The underside of an 80 kg tracked robot slides over kerbs and stair edges, and this part closes and protects it. It fits two side plates, 10 mm thick, whose outer faces are 344 mm apart. Their lower edges are level for 368 mm to the front and rear of the middle, then rise at 45 degrees by 52 mm to bevelled end walls; the corners have a 12 mm radius. Against their outer faces stand four roller brackets, 24 mm wide, 130 mm to the front and rear of the middle, which reach 31 mm below the level edges. Inside, it carries two cross rails of 20 mm square tube, 54 mm behind and 38 mm ahead of the middle. An electronics tray stands on four rubber mounts, 84 mm to each side, 90 and 194 mm behind the middle. Ground clearance allows 5 mm below the plates' edges, fasteners included. It must keep out water jets and come off for service. Sixty are needed a year.

As the robot slides on this part, I want a hard skin more than a thick one: 2 mm sheet of 7075-T6, black anodised. It weighs about 1.7 kg. With button heads of 2.2 mm it takes 4.2 of the 5 mm allowed.

One laser-cut blank with two 45 degree bends follows floor and slopes, so there is no seam where it scrapes. This alloy cracks in tight bends. The 12 mm inside radius, six times the thickness, suits it and matches the side plates' corners.

Twenty-six 5 mm holes take M4 screws along the sides and the end walls, which press the sheet into a bead of sealant. Eight 4.1 mm holes are for the rivets of the cross rails, which stiffen the flat floor. Four 3.4 mm holes hold the tray's mounts. The lower edges are broken on the router.

The pan is 343 mm wide, which leaves 0.5 mm of play to the roller brackets at each side. At the plates' full 344 mm it would have none: a blank cut slightly wide would hold the brackets off their seats, or jam when the pan comes off. The side screws still sit on the middle of the plates' edges.

The model, in CadQuery:

```python
"""Belly pan."""

from math import cos, radians, sqrt, tan
import cadquery as cq

SIDES = (-1, 1)
CLEAR = {3: 3.4, 4: 4.5, 5: 5.5, 6: 6.6, 8: 9}


def grid(us, vs):
    return [(u, v) for u in us for v in vs]


def both(*sizes):
    return [side * size for size in sizes for side in SIDES]


HULL_X, HULL_Y, WALL = 172, 420, 10
EDGE_X = HULL_X - WALL / 2
EDGE_Y = HULL_Y - WALL / 2
FLOOR_Z = 72
CHINE = 52
CHINE_R = 12
PAN_T = 2
PAN_PLAY = 0.5  # at each side, to the roller brackets
CHINE_Y, CHINE_Z = HULL_Y - CHINE, FLOOR_Z + CHINE
PAN_SCREW_YS, PAN_WALL_XS = both(55, 165, 255, 340), (-120, 0, 120)
RAIL_YS = (-54, 38)
RAIL_RIVET_XS = both(48, 144)
RIVET_D = 4
TRAY_MOUNTS = grid(both(84), (-194, -90))


def chine_points(end, xs, y):
    """Points on the sloping plane at the rear (-1) or front (1), measured along the slope from the knee."""
    return [(x, end * (y - CHINE_Y) * sqrt(2)) for x in xs]


def make_belly_pan():
    """Hard alloy, as it is the skid that the robot bellies on. z = 0 is the ground, 72 mm below the side plates' level edges."""
    skew, knee = PAN_T * cos(radians(45)), CHINE_Y + PAN_T * tan(radians(22.5))
    half_width = HULL_X - PAN_PLAY
    pan = (
        cq.Workplane("YZ", origin=(-half_width, 0, 0))
        .polyline([
            (-HULL_Y, CHINE_Z), (-HULL_Y - skew, CHINE_Z - skew), (-knee, FLOOR_Z - PAN_T),
            (knee, FLOOR_Z - PAN_T), (HULL_Y + skew, CHINE_Z - skew), (HULL_Y, CHINE_Z),
            (CHINE_Y, FLOOR_Z), (-CHINE_Y, FLOOR_Z),
        ])
        .close()
        .extrude(2 * half_width)
    )
    pan = pan.edges("|X").filter(lambda e: abs(e.Center().z - FLOOR_Z) < 0.1).fillet(CHINE_R)
    pan = pan.edges("|X").filter(lambda e: abs(e.Center().z - (FLOOR_Z - PAN_T)) < 0.1).fillet(CHINE_R + PAN_T)

    # Screws, rail rivets and tray mounts in the level floor
    pan = (
        pan.copyWorkplane(cq.Workplane("XY", origin=(0, 0, FLOOR_Z)))
        .pushPoints(grid(both(EDGE_X), PAN_SCREW_YS)).hole(5)
        .pushPoints(grid(RAIL_RIVET_XS, RAIL_YS)).hole(RIVET_D + 0.1)
        .pushPoints(TRAY_MOUNTS).hole(CLEAR[3])
    )

    # Screws in the sloping ends
    for end in SIDES:
        slope = cq.Plane(origin=(0, end * CHINE_Y, FLOOR_Z), xDir=(1, 0, 0), normal=(0, -end, 1))
        points = chine_points(end, both(EDGE_X), CHINE_Y + CHINE / 2) + chine_points(end, PAN_WALL_XS, EDGE_Y + 1)
        pan = pan.copyWorkplane(cq.Workplane(slope)).pushPoints(points).hole(5)
    return pan


result = make_belly_pan()
```
